In a robot's wrist a pair of bearings sits in a 40 mm bore, and a flat plate holds them there through this piece, which passes a thrust of up to 3.4 kN from the rear outer ring to the plate. The bearing's rear face lies 3 mm inside the mouth of the bore, the plate must stay 2 mm clear of the mouth, and a lock nut 28 mm across and 5 mm long turns inside. The shaft is already in place with a gear 32 mm across on its rear end when this piece goes on, two sit side by side under the same plate, and 3,000 are made each year.

The piece has to bridge 3 + 2 = 5 mm and touch only the standing outer ring. I make it a plain ring, 39.9 mm outside so that it slips into the bore.

Assembly sets the inside: 33 mm lets the ring pass over the 32 mm gear, and then leaves 2.5 mm round the lock nut.

After 0.5 mm chamfers the face still has about 280 mm², so 3.4 kN presses with 12 MPa. Plain C45 is enough, turned from bar. One plate bears on two rings, and a shorter one would leave its bearings loose. The two are therefore lapped level at assembly.

The model, in build123d:

```python
"""Thrust ring."""

from math import acos, cos, degrees, pi, radians, sin, tan
from typing import NamedTuple
from build123d import *

STOCK = 2.5  # on machined faces of castings
BREAK = 0.5  # chamfer of turned edges and seat mouths
SEAL_LEAD = (4.5, 4)  # DIN 3760: the cone that leads a lip onto its hardened, plunge-ground land starts so far under size, and is so long
BACKLASH = {1: 0.1, 1.5: 0.15, 2: 0.12}  # of a spur pair, by its module; it has room for the runout of hardened teeth
DRILL_POINT = 140
PITCH = {3: 0.5, 4: 0.7, 5: 0.8, 6: 1, 8: 1.25, 10: 1.5, 12: 1.75, 16: 2, 20: 2.5}
WAYS = {"+X": Vector(1, 0, 0), "-X": Vector(-1, 0, 0), "+Y": Vector(0, 1, 0), "-Y": Vector(0, -1, 0), "+Z": Vector(0, 0, 1), "-Z": Vector(0, 0, -1)}


def facing(way, at=(0, 0, 0)):
    """The plane through a point that looks along one of the six ways."""
    return Plane(at, x_dir=(0, 1, 0) if way[1] == "X" else (1, 0, 0), z_dir=WAYS[way])


def polar(r, angle):
    return r * cos(radians(angle)), r * sin(radians(angle))


def spaced(count, first=0):
    return [first + k * 360 / count for k in range(count)]


class Hole(NamedTuple):
    way: str
    points: list  # mouths
    d: float
    depth: float
    kind: str = "drill"  # or "tap", "ream", "flat" (a flat bottom) or "hone" (H7, with a flat bottom, too deep for a boring head)
    above: float = 0  # metal that may stand over the mouth


class Seat(NamedTuple):
    way: str
    at: tuple  # middle of the floor
    d: float
    height: float
    cored: float = 0  # diameter that is open already
    fit: bool = False  # H7, with a chamfer at the mouth
    mouth: float = BREAK


class Mouth(NamedTuple):
    """The lead-in of a bore that is finished from its other end."""

    way: str
    at: tuple
    d: float
    mouth: float = BREAK


class Pockets(NamedTuple):
    """Like pockets round z."""

    way: str
    at: tuple  # middle of the floor, at angle 0
    size: tuple
    height: float
    corner: float
    angles: list


class Slot(NamedTuple):
    """With round ends, and H9 across its flanks."""

    way: str
    at: tuple  # middle of the floor
    size: tuple
    height: float
    turn: float


class Flat(NamedTuple):
    way: str
    at: tuple  # middle of the face
    size: tuple
    height: float = STOCK


class Undercut(NamedTuple):
    """The rim or far face of a flange, which a disc cutter reaches from the side."""

    way: str
    at: tuple  # middle of the face
    d: float  # where the cut ends
    rim: float
    width: float = 4


def outline(points, radius=0, plane=Plane.XY):
    with BuildSketch(plane) as sketch:
        with BuildLine():
            Polyline(*points, close=True)
        make_face()
        if radius:
            fillet(sketch.vertices(), radius)
    return sketch.sketch


def removed(cut):
    """The room that a feature takes, about z."""
    with BuildPart() as room:
        if isinstance(cut, Flat):
            with BuildSketch():
                RectangleRounded(*cut.size, 10.5)
            extrude(amount=cut.height + 0.5)
        elif isinstance(cut, Undercut):
            spin(stepped([(cut.rim + 2, 0)], [(cut.d, 0)], -cut.width, 0))
        elif isinstance(cut, Pockets):
            with BuildSketch():
                RectangleRounded(*cut.size, cut.corner)
            extrude(amount=cut.height)
        elif isinstance(cut, Slot):
            with BuildSketch():
                SlotOverall(*cut.size, rotation=cut.turn)
            extrude(amount=cut.height)
        elif isinstance(cut, Mouth):
            spin([(0, -2 * cut.mouth), (cut.d / 2 - cut.mouth, -2 * cut.mouth), (cut.d / 2 + cut.mouth, 0), (0, 0)])
        elif isinstance(cut, Seat):
            r, h = cut.d / 2, cut.height
            spin([(0, 0), (r, 0), *([(r, h - cut.mouth), (r + cut.mouth, h)] if cut.fit and cut.mouth else [(r, h)]), (0, h)])
        else:
            r, deep = cut.d / 2, cut.depth
            wall = [(0, cut.above), (r, cut.above), (r, -deep)]
            if cut.kind in ("tap", "ream"):
                r, deep = pilot(cut)[0] / 2, pilot(cut)[1]
                wall += [(r, -cut.depth), (r, -deep)]
            spin([*wall, (0, -deep - (0 if cut.kind in ("flat", "hone") else r / tan(radians(DRILL_POINT / 2))))])
    return room.part


def pilot(hole):
    """Diameter and depth that are drilled before a tap or reamer."""
    return (round(hole.d - PITCH[hole.d], 2), hole.depth + 2 * PITCH[hole.d]) if hole.kind == "tap" else (hole.d - 0.2, hole.depth + 1)


def machine(cuts):
    """Takes the features off the part in hand."""
    rooms = []
    for cut in cuts:
        room = removed(cut)
        if isinstance(cut, Pockets):
            rooms += [Rot(0, 0, a) * (facing(cut.way, cut.at) * room) for a in cut.angles]
        else:
            rooms += [facing(cut.way, p) * room for p in (cut.points if isinstance(cut, Hole) else [cut.at])]
    if rooms:
        add(rooms, mode=Mode.SUBTRACT)


def spin(profile, mode=Mode.ADD, way="+Z", at=(0, 0, 0)):
    """Revolves (radius, height) points."""
    plane = facing(way, at)
    revolve(outline(profile, plane=Plane(at, x_dir=plane.x_dir, z_dir=-plane.y_dir)), Axis(at, WAYS[way]), mode=mode)


def block(x, y, z, edge=0, mode=Mode.ADD):
    with BuildPart() as solid:
        with Locations((x[0], y[0], z[0])):
            Box(x[1] - x[0], y[1] - y[0], z[1] - z[0], align=Align.MIN)
        if edge:
            fillet(solid.edges(), edge)
    add(solid.part, mode=mode)


def stepped(outside, inside=(), start=0, edge=BREAK, sealed=()):
    """The half section of a turned piece from (diameter, up to) steps, with every outer corner chamfered.
    At the heights in "sealed", the outside has a lip seal's cone instead."""

    def stairs(steps):
        heights = [start, *[z for _, z in steps]]
        return [(d / 2, z) for (d, top), low in zip(steps, heights) for z in (low, top)]

    corners = [Vector(p) for p in stairs(outside) + stairs(inside or [(0, outside[-1][1])])[::-1]]
    profile = []
    for k, (a, b, c) in enumerate(zip([corners[-1], *corners], corners, [*corners[1:], corners[0]])):
        if edge and b.X and (b - a).cross(c - b).Z > 0 and min((b - a).length, (c - b).length) > 2 * edge:
            across, along = (SEAL_LEAD[0] / 2, SEAL_LEAD[1]) if b.Y in sealed and k < 2 * len(outside) else (edge, edge)
            profile += [b + (way.X * across, way.Y * along) for way in ((a - b).normalized(), (c - b).normalized())]
        else:
            profile.append(b)
    return [(round(p.X, 3), round(p.Y, 3)) for p in profile]


def cut_teeth(gear):
    """Involute teeth, 20 degrees, with a tooth on +x."""
    base, root, out = gear.radius * cos(radians(20)), gear.radius - 1.25 * gear.module, gear.tip / 2 + 0.2
    low = max(base, root + 0.3 * gear.module)

    def flank(r, side):
        roll = acos(min(1, base / r))
        half = (pi - BACKLASH[gear.module] / gear.module) / 2 / gear.teeth - tan(roll) + roll + tan(radians(20)) - radians(20)
        return polar(r, side * degrees(half))

    edges, step = [], 360 / gear.teeth
    for a in spaced(gear.teeth):
        up, down = ([Vector(flank(r, side)).rotate(Axis.Z, a) for r in (low, (low + out) / 2, out)] for side in (-1, 1))
        floor = [Vector(root, flank(root, side)[1] + side * 0.12 * gear.module).normalized().rotate(Axis.Z, a + step * (side < 0)) * root for side in (1, -1)]
        gap = [down[0], *floor, up[0].rotate(Axis.Z, step)]
        edges += [Edge.make_three_point_arc(*up), Edge.make_line(up[2], down[2]), Edge.make_three_point_arc(*down[::-1]), *map(Edge.make_line, gap, gap[1:])]
    gaps = Face(Wire.make_circle(out + 1), [Wire(edges)])
    extrude(Pos(0, 0, gear.start) * gaps, gear.end - gear.start, dir=(0, 0, 1), mode=Mode.SUBTRACT)


def keyway(width, reach, length):
    block((0, reach), (-width / 2, width / 2), (0, length), mode=Mode.SUBTRACT)


DRIVE_BEARING = (17, 40, 12)
SPACER_LENGTH = 20
THRUST_LENGTH = 5
OUTER_SPACER, THRUST_RING = (stepped([(DRIVE_BEARING[1] - 0.1, length)], [(33, length)]) for length in (SPACER_LENGTH, THRUST_LENGTH))
profile = THRUST_RING
cuts = ()
teeth = None
key = None

with BuildPart() as piece:
    spin(profile)
    if teeth:
        cut_teeth(teeth)
    if key:
        keyway(*key)
    machine(cuts)

result = piece.part
```
